- Closes the rear of a flameproof solenoid housing and carries the rubber stop on which the armature comes to rest.
- Datum: the housing's machined rear face and the armature's axis.
- The housing has a 50 mm bore through a wall 37 mm thick. The joint along this bore must stop a flame.
- Four blind M8 threads: 70 mm above and below the axis, and 40 mm to each side.
- The stop has an M6 stud 8 mm long, and its foot must stand 35 mm inside the datum.
- Room behind the housing: 170 mm high and 115 wide.
- Take 1 MPa of explosion pressure in the bore.
- Solvent vapour. 40 a year.

The flame path and the stop both want a long plug, so one piece does both. It is a plate with a 49.9 mm spigot, 35 mm long. The spigot fills nearly the whole wall with 0.1 mm of play on the diameter, and its end lands where the stop's foot must be. An M6 thread, 11 mm deep, takes the stud and stays blind, so it opens no way out.

Turning this from bar would waste most of the bar. A sand casting in iron needs only a simple pattern, with 2 mm of stock on the joint and spigot.

The plate is 10 mm thick and narrows toward its upper and lower screws, 164 by 108 mm overall. An explosion pushes on the spigot with 1 × 1,963 mm² = 2 kN, or 0.5 kN on each countersunk M8.

The part in CadQuery (millimetres):

```python
"""End plate."""

import cadquery as cq

PILOT_PLAY = 0.1
LEAD_IN = 0.5
PITCH = {3: 0.5, 4: 0.7, 5: 0.8, 6: 1, 8: 1.25, 10: 1.5, 12: 1.75, 14: 2, 16: 1.5, 20: 1.5, 20.955: 1.814, 27: 1.5}
CLEARANCE = {3: 3.4, 4: 4.5, 5: 5.5, 6: 6.6, 8: 9, 10: 11, 12: 13.5, 14: 15.5}
DRAFT, STOCK = 1.5, 2
CASE_REAR = -110
MAGNET_SEAT = 72
END_BOLTS, END_PLATE_T, END_PLATE_H, END_PLATE_W, END_BORE = [(70, 0), (-70, 0), (0, 40), (0, -40)], 10, 164, 108, 50
ARMATURE_L = 68
CORE_DISC = 18
CORE_STEP = 8
POLE_L = 16
STROKE = 25
SHIM_T, BACK_STOP_L = 2, 10  # polyurethane at both ends of the stroke: it cushions the armature, and keeps it off the iron
POLE_FACE = MAGNET_SEAT - CORE_DISC - CORE_STEP - POLE_L
ARMATURE_FACE = POLE_FACE - STROKE
ARMATURE_BACK = ARMATURE_FACE - SHIM_T - ARMATURE_L
END_STOP = ARMATURE_BACK - BACK_STOP_L - CASE_REAR


def tapped(face, d, depth):
    """A blind thread, drilled three pitches deeper."""
    core = round(d - PITCH[d] + 0.01, 1)
    return face.cboreHole(core, d, depth, depth + 3 * PITCH[d])


def countersunk(points, d):
    """For an ISO 10642 screw."""
    return points.cskHole(CLEARANCE[d], 2.24 * d, 90)


def end_plate_casting():
    """z = 0 is the joint; z points into the housing, and x up. The spigot is a flame path, and carries the armature's back stop."""
    tall, wide = END_PLATE_H / 2, END_PLATE_W / 2
    corners = [(tall, -12), (tall, 12), (34, wide), (-34, wide), (-tall, 12), (-tall, -12), (-34, -wide), (34, -wide)]
    shape = cq.Sketch().polygon(corners + corners[:1]).vertices().fillet(8)
    return (
        cq.Workplane(cq.Plane((0, 0, STOCK), (1, 0, 0), (0, 0, -1)))
        .placeSketch(shape)
        .extrude(END_PLATE_T + STOCK, taper=DRAFT)
        .faces("<Z")
        .edges()
        .fillet(1.5)
    )


machined_off = cq.Workplane("XY").rect(2 * END_PLATE_H, 2 * END_PLATE_W).extrude(2 * STOCK)
spigot = (
    cq.Workplane("XY")
    .circle((END_BORE - PILOT_PLAY) / 2)
    .extrude(END_STOP)
    .faces(">Z")
    .edges()
    .chamfer(LEAD_IN)
)

plate = end_plate_casting().cut(machined_off).union(spigot)
plate = tapped(plate.faces(">Z").workplane(origin=(0, 0, 0)), 6, 11)
plate = countersunk(plate.faces("<Z").workplane(origin=(0, 0, 0)).pushPoints(END_BOLTS), 8)

result = plate
```
